The robot's lifting carriage takes its power through a conduit that hangs in a loop from the mast. This part holds the carriage end of it. Datum: the axis of a 25 mm square steel post on the carriage, with a 13 mm lead running down inside; your part sits on its top.

- The conduit's M25 gland goes 95 mm ahead of the post and 130 outward.
- The other leg of the loop, 22 in diameter, hangs 9 behind the post and 45 outward. It must pass freely as the carriage moves.
- The turning head sweeps a circle of radius 466 about a point 409 ahead and 350 inward.
- The mast's fixed column has its face 28 behind the post, with fittings that stand 5 proud of it. The hanging leg leaves it through a hood 30 wide, centred on the leg. The carriage passes all of these.
- Up to 3.8 m of conduit hangs here. Allow 30 N with jerks.

300 a year, indoors.

A straight arm from post to gland would run close to the hanging leg, so the shelf is cranked. It goes forward from the post first, then outward. That leaves 16 mm to the conduit on one side and 14 to the head's sweep on the other. The conduit's hood passes at 12 mm, and the column's fittings at 5 behind the plate.

It is a flat 6 mm plate of S235, laser-cut and painted; the crank costs nothing in a cut outline. The arm is 36 wide at the post and 40 further out. With 30 N at 161 mm it bends by 4.8 N m, and 4,800 / (36 × 6² / 6) is 22 MPa.

At the post the plate stands 5.5 mm past the tube on three sides, as a ledge for the weld. A 20 mm hole there takes a grommet for the lead, and a 25.5 hole at the far end takes the gland, which a lock nut holds from the other side.

The model, in CadQuery:

```python
"""Cable shelf. The origin is the carriage's: the post's axis stands at CABLE_POST and its top at z = 285. +x is the rear, +y outward."""

import cadquery as cq

GROMMET_D = 20
CABLE_POST = (87, 350)
SHELF_Z = (285, 291)
CABLE_END = (-8, 480)
GLAND_D = 25

(x, y), (end_x, end_y) = CABLE_POST, CABLE_END
result = (
    cq.Workplane("XY", origin=(0, 0, SHELF_Z[0]))
    .polyline([(x + 18, y - 18), (x + 18, y + 18), (end_x + 53, y + 18), (end_x + 20, y + 51), (end_x + 20, end_y + 20),
               (end_x - 20, end_y + 20), (end_x - 20, y + 35), (end_x + 33, y - 18)])
    .close()
    .extrude(SHELF_Z[1] - SHELF_Z[0])
    .edges("|Z").edges("not(>X or >Y)").fillet(8)
    .edges("|Z and >X").fillet(3)
    .edges("|Z and >Y").fillet(15)
    .faces(">Z").workplane(origin=(0, 0, 0))
    .pushPoints([CABLE_POST]).hole(GROMMET_D)
    .pushPoints([CABLE_END]).hole(GLAND_D + 0.5)
)
```
